This half of a 7 m rail cart's top plate closes two box girders, is walked on, and carries six conveyor posts at x = ±655 and y = 555, 1,940 and 3,325 mm from the cart's middle, each pressing up to 30 kN above a girder diaphragm. Webs lie under it at x = ±505 and ±765, ribs at 0 and ±300 as far as a cross beam that ends at y = 3,002, and edge members with outer faces at x = ±900 and y = 3,500; the other half butts on at y = 0, where a flush battery hatch, 985 × 666 mm over its panels, shares a beam flange (y = 280 to 362) with the deck. Four 12 mm cables rise at (420, 1,380), and docking sensors stand at (±830, 3,330), each with a 6 mm lead and two M6 screws 150 mm apart along y; we need 20 a year for dusty halls.

The plate has to be girder flange, floor and sensor mount at once, so I make it one flat piece of S235, laser-cut to 1,800 × 3,500 mm and welded down.

It is 10 mm thick. The widest gap between supports is just under 500 mm, from the cross beam to the end, where a 1 kN step on a 100 mm strip gives 75 MPa. The same thickness takes the sensors' M6 threads, so no nuts are needed below.

The notch at y = 0 is half of a 990 × 670 mm opening. That leaves 2 to 2.5 mm round the hatch. Its edge falls at y = 335, so the beam flange gives 55 mm to the hatch and 27 mm to the deck's own weld. The notch corners have an 8 mm radius.

A 56 mm hole passes the four cables with room for a grommet. The sensor leads get 16 mm holes, midway between their screws.

CAD program (CadQuery, mm):

```python
"""Rear deck."""

import cadquery as cq

DECK_L, DECK_W, DECK_T = 7000, 1800, 10
HATCH_W = 990
HATCH_L = 670
HATCH_R = 8
RISER_X, RISER_Y, RISER_D = 420, -560, 56  # where a stand's cables pass the deck
STAND_Y = 1940
AERIAL_AT = (440, -3060)
DOCK_X = 830
DOCK_Y = 3330
DOCK_SCREWS = 150


def pair(distance):
    return (-distance / 2, distance / 2)


def deck_threads(end):
    return [(x, end * DOCK_Y + y) for x in pair(2 * DOCK_X) for y in pair(DOCK_SCREWS)]


end = 1

hatch = (
    cq.Workplane("XY")
    .box(HATCH_W, HATCH_L, DECK_T, centered=(True, True, False))
    .edges("|Z")
    .fillet(HATCH_R)
)

deck = (
    cq.Workplane("XY")
    .box(DECK_W, DECK_L / 2, DECK_T, centered=(True, True, False))
    .translate((0, end * DECK_L / 4, 0))
    .cut(hatch)
    .pushPoints([(RISER_X, end * STAND_Y + RISER_Y)])
    .circle(RISER_D / 2)
    .cutBlind(DECK_T)
    .pushPoints([(x, end * DOCK_Y) for x in pair(2 * DOCK_X)])  # sensor leads
    .circle(8)
    .cutBlind(DECK_T)
    .pushPoints(deck_threads(end))
    .circle(3)
    .cutBlind(DECK_T)
)
if end < 0:
    deck = deck.pushPoints([AERIAL_AT]).circle(6).cutBlind(DECK_T)

result = deck
```
